Four of these move the air in a ceiling fan. Each is bolted on top of a steel arm that sets its pitch.

Datum: the motor's axis, x outwards along the blade.

- Three M5 bolts, at (108.5, 0), (158, 43) and (158, −43), with 15 mm washers on the blade.
- The arm supports the blade within 50.5 mm of the point (151, 0), from its inner end out to the two outer bolts.
- Keep outside a radius of 95 mm, where the motor turns, and within 600 mm.
- At least 30 m³/min from four blades at about 200 rpm.
- A 10 N push on the tip must do no harm.
- At most 0.2 kg each, closely matched in weight.
- Dry rooms; seen from below; 400,000 a year.

A flat board is enough, since the arm gives the pitch. MDF, 5 mm thick, is even in density, which helps matching, and routs to any outline. It is drilled, routed, sealed against damp and painted.

The blade runs from 99 to 530 mm and widens from 104 mm at the root to about 125 mm near the pointed tip, where the air speed is highest. Its area of 46,400 mm² gives about 0.17 kg at 750 kg/m³. Flow is estimated at 36 m³/min and must be tested.

A 10 N push bends it most at the outer bolts: 10 × 372 / (93 × 5² / 6) = 10 MPa, a modest stress for MDF.

The rounded root has a 52 mm radius and covers the arm's edge by 1.5 mm. Holes are 5.5 mm, and the nearest edge is 6 mm or more away.

The model, in CadQuery:

```python
"""Blade."""

import cadquery as cq

M5_CLEAR = 5.5
SWEEP = 1060
BLADE_T = 5
ROOT_X, ROOT_R, SHOULDER, TIP_FLANK = 151, 52, (507, 63), (522, 16)
NOSE_BOLT_X = 108.5
HORN_X = 158
HORN_Y = 43
BLADE_BOLTS = [(NOSE_BOLT_X, 0), (HORN_X, HORN_Y), (HORN_X, -HORN_Y)]


def corner_pair(x, y):
    """The two upright edges at (x, y) and (x, -y)."""
    return cq.selectors.BoxSelector((x - 1, -y - 1, 0), (x + 1, y + 1, BLADE_T))


blade = (
    cq.Workplane("XY")
    .moveTo(ROOT_X, -ROOT_R)
    .threePointArc((ROOT_X - ROOT_R, 0), (ROOT_X, ROOT_R))
    .lineTo(*SHOULDER)
    .lineTo(*TIP_FLANK)
    .lineTo(SWEEP / 2, 0)
    .lineTo(TIP_FLANK[0], -TIP_FLANK[1])
    .lineTo(SHOULDER[0], -SHOULDER[1])
    .close()
    .extrude(BLADE_T)
)

blade = blade.edges(corner_pair(*SHOULDER)).fillet(20)
blade = blade.edges(corner_pair(*TIP_FLANK)).fillet(60)

blade = (
    blade.faces(">Z")
    .workplane(origin=(0, 0, 0))
    .pushPoints(BLADE_BOLTS)
    .hole(M5_CLEAR)
)

result = blade
```
